An incoming fibre cable has a stiff strength member, up to 2.2 mm thick, that must be held against a 50 N pull inside the drawer. Please design the post that holds it.

The post's foot is z 0. It stands on a toothed washer 8 mm across, and an M4 screw comes up through the drawer's floor, 6.5 mm into it. The cable's gland is 69 mm away, its axis at z 14.5. The fitter must be able to turn the post toward it and hold it there with a spanner while tightening.

Fibres pass close by, so a silicone cap with an 8.4 mm bore, 6.6 mm deep, goes over the top. It must always seat, whatever the member's thickness. The post is also part of the earth path. We use 8,000 a year.

Brass turns fast, needs no coating and conducts to the washer. Hexagon bar, 10 mm across flats, gives the spanner its faces without milling.

An M4 thread runs right through. The floor screw takes the lowest 6.5 mm. A 2.5 mm cross hole at z 8.3 starts just above it, at 7.05. An M4 x 5 set screw from the top clamps the member; on a 2.2 mm one it ends at z 14.3, inside the 15 mm post, so the cap always seats.

Above z 10.5 the post is turned to 9 mm, which stretches the cap's bore by 7 per cent. The shoulder below carries the cap's rim, and the top edge is chamfered 0.5 mm.

A 50 N pull at z 8.3 tips the post over the washer's 4 mm radius and adds 50 x 8.3 / 4 = 104 N to the floor screw, little for an M4. The grip on the member has to be tested.

CAD program (CadQuery, mm):

```python
"""Anchor post."""

import math

import cadquery as cq

STUD_D = 4.0
POST_FLATS, SHOULDER_H = 10, 10.5
POST_H, SPIGOT_D, POST_CHAMFER, CROSS_D, CROSS_Z = 15, 9, 0.5, 2.5, 8.3

cone = cq.Solid.makeCone(POST_FLATS / 2, POST_FLATS / 2 + SHOULDER_H, SHOULDER_H)
cross_hole = (
    cq.Workplane("XZ", origin=(0, 0, CROSS_Z))
    .circle(CROSS_D / 2)
    .extrude(POST_FLATS, both=True)
)

post = (
    cq.Workplane("XY")
    .polygon(6, POST_FLATS / math.cos(math.pi / 6))
    .extrude(SHOULDER_H)
    .intersect(cq.Workplane(obj=cone))
    .faces(">Z")
    .workplane()
    .circle(SPIGOT_D / 2)
    .extrude(POST_H - SHOULDER_H)
    .faces(">Z")
    .edges()
    .chamfer(POST_CHAMFER)
    .faces(">Z")
    .workplane()
    .hole(STUD_D)  # M4: the post's screw from below, the clamp screw from above
    .cut(cross_hole)
)

result = post
```
